- The hinge pin of a rod linkage that bends a robot's knee. Each of six legs has three, so 36 are needed a year.
- Two places per leg are forks, one 24 and one 23 mm wide, with a 10.6 mm gap. In the narrower one the pin may stand out a little. The rod's eye in the gap has a PTFE-lined steel bush, 10 mm bore and 10 mm long.
- A fork's 10 mm hole is open at one side and ends 4 mm short of the other. There an M6 countersunk screw comes in from outside, along the axis.
- In the third place the pin is bonded 13 mm deep in a 10 mm hole and stands 7 mm out, into a like bush.
- Rod force: up to 6.1 kN either way, rocking through 110°.
- Some damp, -20 to 40 °C.

A lined bush lasts only on a hard, smooth journal, so the pin is stainless 420, turned, hardened and ground to 9.98 mm. That leaves 0.02 mm of play in the bush. The steel also resists the damp.

Its length is 24 - 4 = 20 mm: it rests on the hole's floor and ends flush with the wider fork, and 1 mm proud of the other. The same length gives 13 mm in and 7 mm out at the third place, so one pin serves all three.

The M6 screw draws it on to that floor. Its thread is 9.5 mm deep and so hollows the middle of the pin. There 3.05 kN at about 5 mm gives 15 N m, or 180 MPa on the 85 mm³ that remain, which is low for hardened 420.

A 1.5 mm slot in the open end holds the pin while the screw is tightened; without it the pin would turn. At the third place the slotted end must go into the hole and be bonded there: left outside, the slot would lie in the bush, and its edges would scrape the lining. The thread then hollows the pin where it leaves the hole, but even the whole 6.1 kN at about 4 mm gives 24 N m, or 290 MPa, which is still low for hardened 420.

The model, in FreeCAD:

```python
"""Rod pin. Its slot holds it while the screw is tightened."""

import FreeCAD as App
import Part
from FreeCAD import Vector

PITCH = {2: 0.4, 3: 0.5, 4: 0.7, 5: 0.8, 6: 1.0, 8: 1.25, 10: 1.5}
CORE = {2: 1.6, 3: 2.5, 4: 3.3, 5: 4.2, 6: 5.0, 8: 6.8, 10: 8.5}
RUNNING = 0.02
EDGE = 0.5  # lead-in on turned corners
PIN_THREAD = 9.5
PIN_D = 10
PIN_L = 20
PIN_SLOT = 1.5


def tapped(shape, m, depth):
    """A thread at its major diameter; a blind one has its core hole two pitches deeper, and the drill's point."""
    floor = depth + 2 * PITCH[m]
    thread = Part.makeCylinder(m / 2, depth)
    core = Part.makeCylinder(CORE[m] / 2, floor)
    tip = Part.makeCone(CORE[m] / 2, 0, 0.3 * CORE[m], Vector(0, 0, floor))
    return shape.cut(thread).cut(core).cut(tip)


pin = Part.makeCylinder((PIN_D - RUNNING) / 2, PIN_L)
pin = pin.makeChamfer(EDGE, [e for e in pin.Edges if isinstance(e.Curve, Part.Circle)])
pin = tapped(pin, 6, PIN_THREAD)
slot = Part.makeBox(2 * PIN_D, PIN_SLOT, PIN_SLOT, Vector(-PIN_D, -PIN_SLOT / 2, PIN_L - PIN_SLOT))
pin = pin.cut(slot).removeSplitter()

result = pin
Part.show(result)
```
